This cover closes the front of a robot's outer arm, over motors and belts. y is ahead of the elbow axis, z above the ledge it stands on.
- Ledge: R83.4 round nose at y 450, widening to R88.4 at y 0. A lip 18 mm high stands at least 3.3 mm inside, with M4 threads in both flanks at z 8, y 56, 246 and 436.
- A plate at z 234 has M3 threads at x ±40, y 52 and x ±20, y 148. Its raised pad, 70 mm wide, comes through the roof as far as y 142.
- A motor reaches z 206 between y 158 and 218.
- At y 450 a shaft with a 44 mm collar rises and falls through the cover, down to a turning buffer whose top is at z 96. Fingers must not reach the belts beside it.
- A rear cover meets it at y 33.
- Fixed screws tighten on flanged brass sleeves, which are pressed hot into the cover. Shank and flange are 6.5 and 9 mm across in the flanks, 5 and 7 mm in the roof; each shank is 3 mm long.
- The arm is aluminium and warms by up to 40 °C.
- 500 a year.

The collar's way needs a guard as well as a hole. A moulding gives both in one piece: a 3 mm ABS shell with a sleeve that hangs from the roof to z 97, 1 mm above the buffer. Its bore is 48 mm at the roof, so the collar has 2 mm all round, and it widens downwards by 0.6° to leave the mould.

The roof is level over the plate and motor and falls at 15° from y 225, just past the motor.

ABS grows more than aluminium, by about 0.9 mm over the 380 mm from y 56 to 436 at 40 °C. So the cover is fixed only at its rear, by two flank screws and four in the roof. The four forward places are slots 12 mm long, which slide on 6 mm shoulder screws.

Behind each fixed flank screw a pad fills the gap to the lip, so that tightening doesn't bend the wall.

The model, in CadQuery:

```python
"""Front cover."""

import math
import cadquery as cq


def both_sides(*places):
    return [(side * x, y) for side in (1, -1) for x, y in places]


def lean(height, degrees):
    return height * math.tan(math.radians(degrees))


OUTER_LEN = 450
OUTER_Z = 362
STROKE = 180
TOOL_RAISED_Z = 281
OVERTRAVEL = 3  # between each end of the stroke and its buffer
DRAFT = 0.6  # on the outer walls of castings and covers
STOCK = 2
TAIL_R, NOSE_R, BAND_H, LIP_H = 89, 84, 51, 69
COVER_H, COVER_T, COVER_EDGE, SLOPE_Y, SLOPE, SEAM_Y, SEAM_GAP = 237, 3, 12, 225, 15, 33, 0.4
COVER_SCREW_H, FRONT_SCREW_Y, COVER_SLOT_YS, COVER_SLOT = 59, 56, (246, 436), 12
FRONT_ROOF_SCREWS, SHAFT_HOLE = both_sides((40, 52), (20, 148)), 48
SLEEVE_WALL, SLEEVE_GAP = 3.5, 1  # the front cover's sleeve round the shaft
COVER_SLEEVE = dict(bore=4.8, d=6.5, length=COVER_T, flange=9)
ROOF_SLEEVE = dict(bore=3.6, d=5, length=COVER_T, flange=7)
SLEEVE_PRESS = 0.1
SLEEVE_LEAD = 0.3
COVER_PAD, COVER_PAD_RAMP, COVER_SPOT, COVER_NIP = (12, 1), 3, 9.5, 0.02  # at a flank sleeve a pad lies on the lip, and the flange nips the wall in a spot face
SLIDE_SHOULDER = (6, 3.4)
SLIDE_PLAY = 0.4
USER_PAD_W = 70
USER_PAD_END = 142
ELBOW_FITTING_Y = 32
SHAFT_LEN = 414
SCREW_NUT = dict(seat=113, ring=21, face=26, length=55)
TOOL_SEAT = 9
COLLAR_T = 12


def flank(y, inset=0.0):
    """The x of a place on the outer arm's +x flank, inset from its foot line."""
    angle = math.asin((TAIL_R - NOSE_R) / OUTER_LEN)
    return (TAIL_R - inset - y * math.sin(angle)) / math.cos(angle)


COVER_INSET = lean(BAND_H + STOCK, DRAFT)
LIP_INSET = COVER_INSET + COVER_T + lean(LIP_H - BAND_H, DRAFT) + 0.1
LIP_FLAT = flank(FRONT_SCREW_Y + COVER_PAD[0] / 2, LIP_INSET)  # half the lip's width under the covers' pads
SCREW_END = SCREW_NUT["seat"] - SCREW_NUT["face"] + SCREW_NUT["length"]
UPPER_BUFFER_T = TOOL_RAISED_Z - STROKE + TOOL_SEAT + SHAFT_LEN - COLLAR_T - OVERTRAVEL - OUTER_Z - SCREW_END
SLEEVE_FOOT = SCREW_END + UPPER_BUFFER_T + SLEEVE_GAP - BAND_H


def turned(profile):
    """A round feature about z, from (diameter, z) corners."""
    return (
        cq.Workplane("XZ")
        .polyline([(d / 2, z) for d, z in profile])
        .close()
        .revolve(360, (0, 0), (0, 1))
    )


def sleeve_hole(sleeve):
    """The moulded hole for a sleeve, sunk from under its flange."""
    d, depth = sleeve["d"] - SLEEVE_PRESS, sleeve["length"] + 1
    return turned([(0, 0), (d + 2 * SLEEVE_LEAD, 0), (d, -SLEEVE_LEAD), (d, -depth), (0, -depth)])


def hull(r0, r1, length):
    """Two round ends on the y axis, joined by their tangents."""
    sin = (r0 - r1) / length
    cos = math.sqrt(1 - sin**2)
    return (
        cq.Workplane("XY")
        .moveTo(-r0 * cos, r0 * sin)
        .threePointArc((0, -r0), (r0 * cos, r0 * sin))
        .lineTo(r1 * cos, length + r1 * sin)
        .threePointArc((0, length + r1), (-r1 * cos, length + r1 * sin))
        .close()
    )


def hood(wall=0.0):
    """Both covers as one body standing on its rim, or with its wall the room inside."""
    inset = COVER_INSET + wall
    sin, cos = math.sin(math.radians(SLOPE)), math.cos(math.radians(SLOPE))
    slope = cq.Plane(
        origin=(0, SLOPE_Y - wall * sin, COVER_H - wall * cos), xDir=(1, 0, 0), normal=(0, sin, cos)
    )
    body = (
        hull(TAIL_R - inset, NOSE_R - inset, OUTER_LEN)
        .extrude(COVER_H - wall, taper=DRAFT)
        .cut(cq.Workplane(slope).rect(1000, 1000).extrude(200))
    )
    body = body.faces(">Z").edges(">Y").fillet(20 - wall)

    def on_roof_outline(edge):
        box = edge.BoundingBox()
        return box.zmin > 1 and box.ylen > 1

    return body.edges().filter(on_roof_outline).fillet(COVER_EDGE - wall)


def cover_pad():
    """Fills the gap between wall and lip behind a flank sleeve: a ramp at the rim, a flat on the lip, and above it a rib that leans with the wall up to the roof."""
    width, depth = COVER_PAD
    lip, top = LIP_H - BAND_H, COVER_H - COVER_EDGE / 2
    inward = lean(top - lip, DRAFT)
    origin = (LIP_FLAT, FRONT_SCREW_Y, 0)
    outline = (
        cq.Workplane("YZ", origin=origin)
        .polyline([(-width / 2, 0), (width / 2, 0), (width / 2 + inward, top), (-width / 2 - inward, top)])
        .close()
        .extrude(COVER_T, both=True)
    )
    return (
        cq.Workplane("XZ", origin=origin)
        .polyline([
            (depth, 0), (0, COVER_PAD_RAMP), (0, lip),
            (-inward, top), (depth - inward, top), (depth, lip),
        ])
        .close()
        .extrude(width, both=True)
        .intersect(outline)
    )


def cover_slots():
    """The spot-faced hole and the slots in the +x flank, as pins that stand along x."""
    depth = 20
    screw = (
        sleeve_hole(COVER_SLEEVE)
        .union(cq.Workplane("XY").circle(COVER_SPOT / 2).extrude(depth))
        .rotate((0, 0, 0), (0, 1, 0), 90)
        .translate((LIP_FLAT + COVER_SLEEVE["length"] + COVER_NIP, FRONT_SCREW_Y, COVER_SCREW_H - BAND_H))
    )
    slots = (
        cq.Workplane("YZ", origin=(NOSE_R - 8, 0, 0))
        .pushPoints([(y, COVER_SCREW_H - BAND_H) for y in COVER_SLOT_YS])
        .slot2D(COVER_SLOT, SLIDE_SHOULDER[0] + SLIDE_PLAY)
        .extrude(depth)
    )
    return screw.union(slots)


def shaft_sleeve(wall=0.0):
    """The way of the top collar from the roof down to the upper buffer, or with its wall the sleeve that keeps fingers and chips from the belts."""
    roof = COVER_H - lean(OUTER_LEN - SLOPE_Y, SLOPE)
    taper = 2 * lean(roof - SLEEVE_FOOT, DRAFT)
    if wall:
        foot = SLEEVE_FOOT
        d = SHAFT_HOLE + 2 * wall - taper
        top_d = d + 2 * lean(COVER_H - foot, DRAFT)
    else:
        foot = SLEEVE_FOOT - 1
        d = SHAFT_HOLE + taper
        top_d = d - 2 * lean(COVER_H - foot, DRAFT)
    return turned([(0, foot), (d, foot), (top_d, COVER_H), (0, COVER_H)]).translate((0, OUTER_LEN, 0))


def user_pad(grown=0.0):
    """The front of the user plate's pad, where it passes through the roof."""
    return (
        cq.Workplane("XY", origin=(0, ELBOW_FITTING_Y, COVER_H - COVER_T - 1))
        .box(
            USER_PAD_W + 2 * grown,
            USER_PAD_END - ELBOW_FITTING_Y + grown,
            COVER_T + 2,
            centered=(True, False, False),
        )
        .edges("|Z and >Y")
        .fillet(4 + grown)
    )


# The room inside, between the pads and round the shaft's sleeve
pad = cover_pad()
room = hood(COVER_T).cut(shaft_sleeve(SLEEVE_WALL)).cut(pad).cut(pad.mirror("YZ"))

shell = hood().cut(room).cut(user_pad(0.5)).cut(shaft_sleeve())
for x, y in FRONT_ROOF_SCREWS:
    shell = shell.cut(sleeve_hole(ROOF_SLEEVE).translate((x, y, COVER_H)))

pins = cover_slots()
shell = shell.cut(pins).cut(pins.mirror("YZ"))

# The plane between the two covers, facing the nose; it leans by the draft
seam = cq.Plane(
    origin=(0, SEAM_Y - lean(COVER_H / 2, DRAFT) + SEAM_GAP / 2, 0),
    xDir=(1, 0, 0),
    normal=(0, 1, -lean(1, DRAFT)),
)
result = shell.intersect(cq.Workplane(seam).rect(1000, 1000).extrude(700))
```
